A scoreboard post is bolted to the side wall of an arcade cabinet. If somebody pulls at the top of the scoreboard, the post's lower fixing pushes or pulls the wall with about 510 N, 322 mm above the floor. The wall is 1.5 mm sheet steel and would flex. We need a pair of stiffeners inside it, one on each side of the fixing, sharing that load.

Heights are from the floor, widths from the post's centreline. The fixing has a 3 mm steel plate inside the wall, reaching 85 mm to either side and from 277 to 367 high. The cabinet's floor panel is at 71.5. Ventilation slots start 120 mm out and must stay open. A ball channel runs along the wall from 501 upwards. Dry indoor use; 200 pieces a year.

Each stiffener is a plain angle, 30 × 30 mm in 1.5 mm DC01. One leg lies on the wall for welding and the other stands inward to give depth. A flat strip would add little stiffness.

It stands on the floor panel and is 428.5 mm long, ending at 500, just under the ball channel. Set against the edge of the fixing plate at 85 mm, it can be welded to the plate too, and its wall leg ends at 115 mm, 5 mm short of the slots.

Taken as held at its ends and carrying half the load, 255 N, it sees 255 × 250 × 178 / 428 = 26,500 N mm. The angle's section modulus is about 357 mm³, so the stress is 74 MPa even if the wall adds nothing to the section. Soft sheet yields at 140 MPa or more. One laser cut and one fold make it, with no holes, and the same piece turned over serves the other side.

The model, in build123d:

```python
"""Wall rib, drawn about the middle of its length: z = 0 is 285.75 above the floor.

x = 0 is the inner face of the wall, with x pointing into the cabinet; y = 0 is the edge of the fixing plate, 85 from the post's centreline.
"""

import math
from build123d import *

T = 1.5  # steel sheet of the rib, as thick as the cabinet wall
BASE_Z = 70
RAIL_DEPTH = 30
RIB_TOP = 500


def chain(corners, closed=False):
    """Lines and arcs through corners (u, v) or (u, v, radius)."""
    points, stops, count = [Vector(c[0], c[1]) for c in corners], [], len(corners)
    for k, (corner, p) in enumerate(zip(corners, points)):
        if len(corner) < 3 or not corner[2] or not closed and k in (0, count - 1):
            stops.append((p, None, p))
            continue
        a, b = (points[k - 1] - p).normalized(), (points[(k + 1) % count] - p).normalized()
        half, r = math.radians(a.get_angle(b)) / 2, corner[2]
        stops.append((p + a * (r / math.tan(half)), p + (a + b).normalized() * (r / math.sin(half) - r), p + b * (r / math.tan(half))))
    edges = []
    for k, (start, middle, end) in enumerate(stops):
        if middle is not None:
            edges.append(Edge.make_three_point_arc(start, middle, end))
        if (closed or k < count - 1) and (stops[(k + 1) % count][0] - end).length > 1e-6:
            edges.append(Edge.make_line(end, stops[(k + 1) % count][0]))
    return edges


def outline(plane, corners):
    """A closed sketch through the corners."""
    return plane * Face(Wire(chain(corners, True)))


def turn(a, b, c):
    """1 where the way a, b, c turns left, -1 where it turns right."""
    return math.copysign(1, (b[0] - a[0]) * (c[1] - b[1]) - (b[1] - a[1]) * (c[0] - b[0]))


def bent(plane, corners, t):
    """Section of bent sheet. The corners trace one face and the metal lies to its left; inside radius t unless a corner gives that face's own."""
    points = [Vector(c[0], c[1]) for c in corners]
    lefts = [Vector(a.Y - b.Y, b.X - a.X).normalized() for a, b in zip(points, points[1:])]
    near, far = [corners[0]], [tuple(points[0] + lefts[0] * t)[:2]]
    for k in range(1, len(corners) - 1):
        way = turn(*corners[k - 1:k + 2])
        r = corners[k][2] if len(corners[k]) > 2 else 2 * t if way > 0 else t
        q = points[k] + (lefts[k - 1] + lefts[k]) * (t / (1 + lefts[k - 1].dot(lefts[k])))
        near.append((*corners[k][:2], r))
        far.append((q.X, q.Y, r - way * t))
    return outline(plane, [*near, corners[-1], tuple(points[-1] + lefts[-1] * t)[:2], *far[::-1]])


def level(z):
    return Plane.XY.offset(z)


with BuildPart() as rib:  # carries the thrust of the post
    extrude(bent(level(0), [(0, RAIL_DEPTH), (0, 0), (RAIL_DEPTH, 0)], T), amount=(RIB_TOP - BASE_Z - T) / 2, both=True)

result = rib.part
```
